- Job: close the front of a robot joint, clamp its output bearing and hold its grease seal. Heights are from the joint's output face, negative into the joint.
- Bearing outer ring: 65 mm outside, split, front face at −7 mm. Its width varies by 0 to −0.1 mm, yet it must always be clamped.
- Gear housing behind it: 84 mm across, front face at −8.1 mm.
- Output flange: 58 mm across, turning inside this part.
- Lip seal: 58 × 66 × 3 mm, from −2 to −5 mm.
- Eight M3 screws on a 77 mm circle run through the joint into the arm. Two M2.5 screws on the same circle hold the joint together before that.
- A band with an 84.1 mm bore slides over the outside. The next link turns in front of 0.
- Tilting moment on the bearing: 61 N m.
- Yearly need: 20.

The ring's width isn't certain, so a cap that rested on the housing might leave it loose. This one rests on the ring first. A recess 65.04 mm across and 0.9 mm deep takes the ring's edge, and the rim then stands 0.2 mm off the housing. The screws, outside the ring, dish the 2.9 mm rim down and clamp even the narrowest ring. From 61 N m the worst screw sees 4 × 61 / (8 × 0.077) = 400 N.

The bore is 59 mm, which clears the turning flange by 0.5 mm and leaves a 3 mm land on the ring. In front, a 70 mm hub with a 66 mm bore holds the seal and ends 2 mm short of the next link. All these faces are round about one axis, so the cap is turned from 6061 tube; only the bolt circle goes to the mill.

The model, in build123d:

```python
"""Large bearing cap. Presses the split outer ring shut, and holds the lip seal."""

import math
from types import SimpleNamespace as Sizes
from build123d import *

def ring_of(diameter, count, start=0):
    """Points on a bolt circle."""
    return [(diameter / 2 * math.cos(a), diameter / 2 * math.sin(a)) for a in (math.radians(start + 360 * k / count) for k in range(count))]


LARGE_D = 93
CLEAR = {2.5: 2.9, 3: 3.4, 4: 4.5, 5: 5.5, 6: 6.6, 8: 9}  # ISO 273 clearance holes
PLAY = 0.04
FLANGE_THICK = 7
SHIELD_RIM = 3
REAR_WALL = 7
CAP_RECESS = 0.9
BRAKE_THICK = 11
SPACER_HIGH = 11
TIE_SEAT = -5


def joint_sizes(**given):
    """A size of joint, with the places along its axis that follow from its parts."""
    s = Sizes(**given)
    s.race_back = -FLANGE_THICK - s.race_wide
    s.cup_face = s.race_back - 3.5
    s.spline_seat = s.cup_face - s.cup_long
    s.spline_back = s.spline_seat - s.spline_wide
    s.parting, s.seat = s.spline_back - SHIELD_RIM / 2, s.spline_back - 9.5
    s.stack_front = s.spline_back - 7.5 - s.winding
    s.stack_back = s.stack_front - s.stack
    s.wall = s.stack_back - s.winding - 1
    s.rear = s.wall - REAR_WALL
    s.brake_back = s.rear - BRAKE_THICK
    s.board = s.brake_back - SPACER_HIGH
    s.ties, s.feet, s.dowel = ring_of(s.tie_pcd, s.tie_screws, 180 / s.tie_screws), ring_of(s.foot_pcd, 4, 45), (0, 4 - s.foot_pcd / 2)
    s.closers = ring_of(s.tie_pcd, 2)  # the screws that hold the module together before it is tied into its link
    s.spline_holes, s.cup_holes = ring_of(s.spline_pcd, s.spline_screws), ring_of(s.cup_pcd, s.cup_screws)
    s.coils = ring_of((s.gap_d + s.stator_d - 1) / 2, s.slots, 180 / s.slots)
    return s


LARGE = joint_sizes(name="Large", size=20, skin=LARGE_D, od=84, motor_d=68, tie_pcd=77, tie_screws=8, tie_long=60, out_d=58, seal_d=66, cap_hub=70, foot_pcd=46, foot_screw=(5, 16),
                    race_bore=40, race_d=65, race_wide=10, race_pitch=52, spline_d=70, spline_wide=7.5, spline_pcd=62, spline_screws=16, pitch_d=50.8,
                    cup_long=21.5, cup_room=56, boss_d=32, boss_bore=16, cup_pcd=24, cup_screws=8, cup_screw=(5, 20),
                    stator_d=60, stack=14, winding=4.5, gap_d=43, rotor_bore=33, slots=18, poles=20, brake_d=56, lead=23.5, rated=52, peak=82)
DOWN = (Align.CENTER, Align.CENTER, Align.MAX)


def facing(way, at=0.0):
    """The face that looks along "+X", "-Y" and so on at that coordinate. Points on it are the other two coordinates, in their order."""
    axis, sign = "XYZ".index(way[1]), 1 if way[0] == "+" else -1
    normal = [sign * (k == axis) for k in range(3)]
    return lambda point: Location(Plane([*point[:axis], at, *point[axis:]], z_dir=normal))


def bores(face, points, diameter, depth, countersink=0):
    """Holes into a face of the part that is being built."""
    with Locations(*map(face, points)):
        Cylinder(diameter / 2, depth, align=DOWN, mode=Mode.SUBTRACT)
        if countersink:
            Cone(diameter / 2, countersink / 2, (countersink - diameter) / 2, align=DOWN, mode=Mode.SUBTRACT)


def half_section(*outline):
    """The sketch of a turned piece from its corners (diameter, z) or (diameter, z, chamfer)."""
    given, points = [Vector(p[0] / 2, p[1]) for p in outline], []
    for k, corner in enumerate(outline):
        neighbours = (given[k - 1], given[(k + 1) % len(given)])
        points += [given[k] + (n - given[k]).normalized() * corner[2] for n in neighbours] if len(corner) > 2 else [given[k]]
    with BuildSketch(Plane.XZ) as sketch:
        with BuildLine():
            Polyline(*points, close=True)
        make_face()
    return sketch.sketch


s = LARGE

back = -FLANGE_THICK - CAP_RECESS
with BuildPart() as cap:
    revolve(half_section((s.cap_hub, -2, 0.3), (s.cap_hub, TIE_SEAT), (s.od, TIE_SEAT, 0.5), (s.od, back), (s.race_d + PLAY, back, 0.3), (s.race_d + PLAY, -FLANGE_THICK),
                         (s.out_d + 1, -FLANGE_THICK), (s.out_d + 1, TIE_SEAT), (s.seal_d, TIE_SEAT), (s.seal_d, -2, 0.3)), Axis.Z)
    bores(facing("+Z", TIE_SEAT), s.ties, CLEAR[3], 3)
    bores(facing("+Z", TIE_SEAT), s.closers, CLEAR[2.5], 3)

result = cap.part
```
